A transformer's core is earthed once, by this conductor, from a steel clamp to the case's left wall. Its datum is an M6 tapped hole in the clamp's forward face. The other end fits an M8 weld stud with a 9 mm flange, whose seat is 192 forward, 61 to the left and 14 down; the wall is 5 behind that seat. A conduit nut, 100 across, sits on the wall with its centre 144 forward and 49 up. Resin is poured to 62 forward of the datum and must close all round the part. A fault may send 8 kA through it for 0.1 s. 300 are needed a year.

The fault sets the section. Clear of its holes, copper 20 x 1.5 carries 8000/30 = 267 A/mm², which heats it by about 45 K in 0.1 s; in normal service it carries nothing.  It is laser cut, folded, deburred and tinned for its two bolted joints.

From the clamp the strap turns forward at 20 from the wall and slants in gently, all the way to its seat. Where the resin ends it is still about 14 from the wall, so resin flows behind it.

The conduit nut's lowest point is 1 below the datum. A straight strap, 10 above its centreline, would foul it. The strap therefore steps down 14 within its first half and passes 3 below the nut. The stud hole is 9.5, to clear the flange; the other is 6.6.

The part in build123d (millimetres):

```python
"""Core strap. Stands off the wall up to its stud, so that the resin closes all round it; the origin is at its bolt on the lower clamp."""

from build123d import *

SHEET = 2
BEND_R = 2
CASE_W = 660
SIDE_Y = CASE_W / 2
INNER_Y = SIDE_Y - SHEET
STACK = 150
ANGLE_T = 6
ANGLE_TOE = 50
YOKE_STUD_Y = 262
LINER_T = 1
SPACER_T = 10
HEEL_X = STACK / 2 + LINER_T  # of a yoke clamp, from the core's middle
CORE_X = SHEET + SPACER_T + ANGLE_TOE + HEEL_X
FLAG_R = 3
EARTH_X = 412
EARTH_PAD_T = 5
STRAP_W, STRAP_T, STRAP_END, STRAP_SEAT, STRAP_OFF = 20, 1.5, 10, 25, 15
STRAP_DROP = 14  # from the clamp's web down to its stud, under the load's entry
CLEARANCE = {6: 6.6, 8: 9, 10: 11}
STUD_HOLE = 9.5  # clears an ISO 13918 M8 stud's flange


def folded(points, t=SHEET, r=BEND_R):
    """The section of a sheet t thick, bent at radius r, whose middle runs through points."""
    with BuildSketch() as section:
        with BuildLine():
            FilletPolyline(*points, radius=r + t / 2)
        trace(line_width=t)
    return section.sketch


def discs(places, d):
    """Circles of one diameter."""
    with BuildSketch() as outline:
        with Locations(*places):
            Circle(d / 2)
    return outline.sketch


CLAMP_FACE_X = CORE_X + HEEL_X + ANGLE_T

wall, stud, half = YOKE_STUD_Y - INNER_Y + EARTH_PAD_T + STRAP_T / 2, EARTH_X - CLAMP_FACE_X, STRAP_W / 2
middle = [(0, 0), (STRAP_END, 0), (stud / 2, -STRAP_DROP), (stud + STRAP_END, -STRAP_DROP)]
with BuildPart() as strap:
    section = folded([(STRAP_T / 2, STRAP_END), (STRAP_T / 2, wall + STRAP_OFF), (stud - STRAP_SEAT, wall), (stud + STRAP_END, wall)], STRAP_T)
    extrude(section, half + STRAP_DROP, both=True)
    with BuildSketch(Plane.XZ):
        Polygon(*[(x, z - half) for x, z in middle], *[(x, z + half) for x, z in reversed(middle)], align=None)
    extrude(amount=STRAP_T - wall, both=True, mode=Mode.INTERSECT)
    fillet(strap.edges().filter_by(Axis.Y).group_by(Axis.X)[-1] + strap.edges().filter_by(Axis.X).group_by(Axis.Y)[-1], FLAG_R)
    extrude(Plane.YZ * discs([(0, 0)], CLEARANCE[6]), STRAP_T, mode=Mode.SUBTRACT)
    extrude(Plane.XZ.offset(-wall) * discs([(stud, -STRAP_DROP)], STUD_HOLE), STRAP_T, both=True, mode=Mode.SUBTRACT)

result = strap.part
```
